A robot's upright axis ends its travel on a polyurethane buffer that rides round on a loose ring. This part holds one end of the buffer to the ring and takes the blow there.

Measure from the axis and the ring's underside. The ring is 12 mm thick and has a flat edge for this part at radius 170. The buffer is 80 mm across; its axis runs along the travel at radius 215, 40 mm up, and it has an M12 stud 16 mm long. On the side away from the buffer, 65 mm along the travel from the buffer's middle, the part meets either two fixed ribs, curved about the axis at radii 176 to 200 and 246 to 265, or a slanted dog that bears 34 mm wide, centred on the buffer's axis. The force is 160 kN, rarely.

Stay within radius 270, below 87 mm, and within 25 mm along the travel. 400 a year.

The blow must go from the buffer into two ribs with a gap between them, so the part works as a short, thick beam. The ring only guides it.

It is laser-cut from 20 mm S355. The outline follows the buffer's 80 mm circle and runs on with straight sides to the ring's flat edge at radius 170, where it is welded. Its lower side is level with the ring's underside.

The ribs' curve brings them inward where they meet the part: measured square to the travel, as the buffer's 215 mm is, it bears on them from 170 to 189 and from 237 to 255 mm. The inner one takes about 75 kN at 35 mm from the buffer's axis. Each half of the buffer presses with 80 kN at 17 mm. That leaves 75 × 35 − 80 × 17 = 1,265 N m in the middle. Across the M12 hole the section is (80 − 12) × 20² / 6 = 4,530 mm³, so the stress is 279 MPa, below the yield of about 345.

The hole is tapped right through and takes the whole 16 mm stud.

CAD program (CadQuery, mm):

```python
"""Stop shoe. The origin is on the buffer's axis, in the face that meets the ribs; x points away from the robot's axis, z toward the buffer."""

import cadquery as cq

LARGE_BUFFER_D = 80
LARGE_BUFFER_THREAD = 12
TRAIL_RADIUS = 215
TRAIL_RING = 340
SHOE_THICK = 20

long = TRAIL_RADIUS - TRAIL_RING / 2

shoe = (
    cq.Workplane("XY")
    .moveTo(-long, -LARGE_BUFFER_D / 2)
    .lineTo(0, -LARGE_BUFFER_D / 2)
    .threePointArc((LARGE_BUFFER_D / 2, 0), (0, LARGE_BUFFER_D / 2))
    .lineTo(-long, LARGE_BUFFER_D / 2)
    .close()
    .extrude(SHOE_THICK)
    .cut(cq.Workplane("XY").circle(LARGE_BUFFER_THREAD / 2).extrude(SHOE_THICK))
)

result = shoe
```
